- Carries the encoder's magnet on the end of a steel motor shaft, up to 5,000 rpm both ways.
- Datum: the shaft's last shoulder, mm toward the rear.
- Shaft tail: 7.98 across, 5 long, with a flat 0.5 deep that starts 0.7 from the shoulder.
- Magnet: 6 across, 2.5 thick, magnetised across its diameter. It must sit on the axis with its rear face at 9.5; the sensor's board starts at 11.7.
- The shaft's steel must not draw off the magnet's field.
- A fixed ring with a 28 bore surrounds the first 0.7 mm.
- The hub must come off for bearing service.
- Clean, dry air at about 105 °C.
- 50,000 a year.

The magnet must run true and stay magnetically apart from the shaft. Brass C360 is non-magnetic and cuts fast, so the hub is turned from bar, then chucked again by its outside to bore the magnet's pocket from the other end.

It is 15 mm across and 9.5 long. The bore is 8 mm and 5.3 deep, so the hub seats on the shoulder before the tail bottoms. The pocket is 6.05 mm wide and 2.5 deep, which brings the glued magnet flush with the rear face and leaves 2.2 mm for the sensor chip. Between the steel tail and the magnet lie 2 mm without iron. A 4 mm hole through the web vents the pocket.

One M3 set screw, 2.7 mm from the shoulder, bears on the flat, so the hub can be taken off again. The wall gives it 3.5 mm of thread, seven turns. Nothing but the inertia of hub and magnet loads it, so one screw is enough.

The model, in build123d:

```python
"""Encoder hub."""

from build123d import *

LEAD_IN = 0.5
TAIL_D = 8
HUB_D, HUB_L, HUB_BORE_L, HUB_SCREW_AT, HUB_VENT, HUB_POCKET, SENSOR_MAGNET = 15, 9.5, 5.3, 2.7, 4, 6.05, (6, 2.5)
UP = (Align.CENTER, Align.CENTER, Align.MIN)


def turned(*section):
    """A solid of revolution about z, from its corners: (radius, z), or (radius, z, blend)."""
    with BuildPart() as solid:
        with BuildSketch(Plane.XZ) as half:
            Polygon(*[corner[:2] for corner in section], align=None)
            for r, z, blend in [corner for corner in section if len(corner) == 3]:
                fillet(half.vertices().sort_by_distance((r, z, 0))[0], blend)
        revolve(axis=Axis.Z)
    return solid.part


r, pocket, floor = HUB_D / 2, HUB_POCKET / 2, HUB_L - SENSOR_MAGNET[1]
with BuildPart() as hub:
    add(turned((TAIL_D / 2 + 0.3, 0), (r, 0), (r, HUB_L - LEAD_IN), (r - LEAD_IN, HUB_L), (pocket + 0.3, HUB_L), (pocket, HUB_L - 0.3), (pocket, floor),
               (HUB_VENT / 2, floor), (HUB_VENT / 2, HUB_BORE_L), (TAIL_D / 2, HUB_BORE_L), (TAIL_D / 2, 0.3)))
    with Locations(Location((0, 0, HUB_SCREW_AT), (-90, 0, 0))):
        Cylinder(1.5, r + 1, align=UP, mode=Mode.SUBTRACT)  # M3

result = hub.part
```
